- Job: the floor of an open freezer rack. A drawer slides on it and is guided sideways by it.
- Datum: rack's front edge, middle plane and underside.
- Drawer: 135 mm wide over two flat runners, each 13 mm wide. It wants about 1 mm of side play.
- Front uprights: inner faces 138.4 mm apart, from the front edge to 25 mm back.
- Back wall: inner face at 558.2 mm, inside corner radius 0.8 mm. Its side flanges are also 138.4 mm apart inside and reach forward to 544 mm.
- The sides must stay open to cold air above 20 mm.
- Load: 28 N from the full drawer, rising to about 40 N on the front edge when it is drawn out and tips.
- Stands flat on a freezer shelf, -80 to 121 °C, washed with ethanol, handled with gloves. Light weight matters.
- 2,000 a year.

The base needs a flat sliding face, two low guides and little mass. One folded channel in 304 gives all three, cut by laser and bent on the brake.

Sheet of 0.6 mm is enough because the shelf supports the web. The piece weighs about 0.45 kg.

It is 138.4 mm wide, to lie against the uprights and the back's flanges. The edges' inner faces are then 137.2 mm apart, which leaves the drawer 1.1 mm a side. They stand 15 mm high: enough to lap the uprights for welding, and under the 20 mm limit for air.

The length is 557.4 mm, which stops 0.8 mm short of the back wall and clears its inside bend.

Gloves and the tipping drawer both meet the front edge. The free corners are rounded to 1.5 mm and the outline is broken by 0.2 mm on both sides. Passivation follows welding.

CAD program (OpenSCAD, mm):

```openscad
// Base. Origin on its underside, in the middle of its width and length; the rack's front edge is at y = -278.7.

$fn = 96;

T = 0.8;
THIN = 0.6;
CORNER = 2 * T;
EDGE_R = 1.5;  // on free corners that gloves meet
EDGE_BREAK = 0.2;  // brushed onto both sides of the cut edges of pieces that can't be tumbled
LENGTH = 559;
WIDTH = 140;
BODY_W = WIDTH - 2 * T;  // base, cover and rails lie inside posts and back
BODY_L = LENGTH - CORNER;
BASE_EDGE = 15;

FOLD_R = 2 * THIN;  // outside of the folds
LAP = BASE_EDGE / 2;  // height to which the folded web reaches up into the flanges
eps = 0.01;


// Filled section of the channel, at a depth below the outside of the sheet.
module section(depth, top) {
    hull() {
        for (x = [-1, 1])
            translate([x * (BODY_W / 2 - FOLD_R), FOLD_R])
                circle(FOLD_R - depth);
        translate([-BODY_W / 2 + depth, FOLD_R])
            square([BODY_W - 2 * depth, top - FOLD_R]);
    }
}

// Web with both folds and the lower part of the flanges, its ends broken on both sides.
module web() {
    rotate([90, 0, 0])
        difference() {
            hull() {
                linear_extrude(BODY_L - 2 * EDGE_BREAK, center = true)
                    section(0, LAP);
                linear_extrude(BODY_L, center = true)
                    section(EDGE_BREAK, LAP);
            }
            linear_extrude(BODY_L + 2 * eps, center = true)
                section(THIN, LAP + 1);
            for (end = [0, 1])
                mirror([0, 0, end])
                    hull() {
                        translate([0, 0, BODY_L / 2 - EDGE_BREAK])
                            linear_extrude(eps)
                                section(THIN, LAP + 1);
                        translate([0, 0, BODY_L / 2 + eps])
                            linear_extrude(eps)
                                section(THIN - EDGE_BREAK - eps, LAP + 1);
                    }
        }
}

// Outline of a flange above the fold, with rounded free corners.
module outline(inset) {
    hull() {
        for (y = [-1, 1])
            translate([y * (BODY_L / 2 - EDGE_R), BASE_EDGE - EDGE_R])
                circle(EDGE_R - inset);
        translate([-BODY_L / 2 + inset, FOLD_R])
            square([BODY_L - 2 * inset, BASE_EDGE - EDGE_R - FOLD_R]);
    }
}

// Flange on the +x side, its cut edges broken on both sides.
module flange() {
    translate([BODY_W / 2 - THIN, 0, 0])
        rotate([90, 0, 90])
            hull() {
                linear_extrude(THIN)
                    outline(EDGE_BREAK);
                translate([0, 0, EDGE_BREAK])
                    linear_extrude(THIN - 2 * EDGE_BREAK)
                        outline(0);
            }
}


union() {
    web();
    for (side = [0, 1])
        mirror([side, 0, 0])
            flange();
}
```
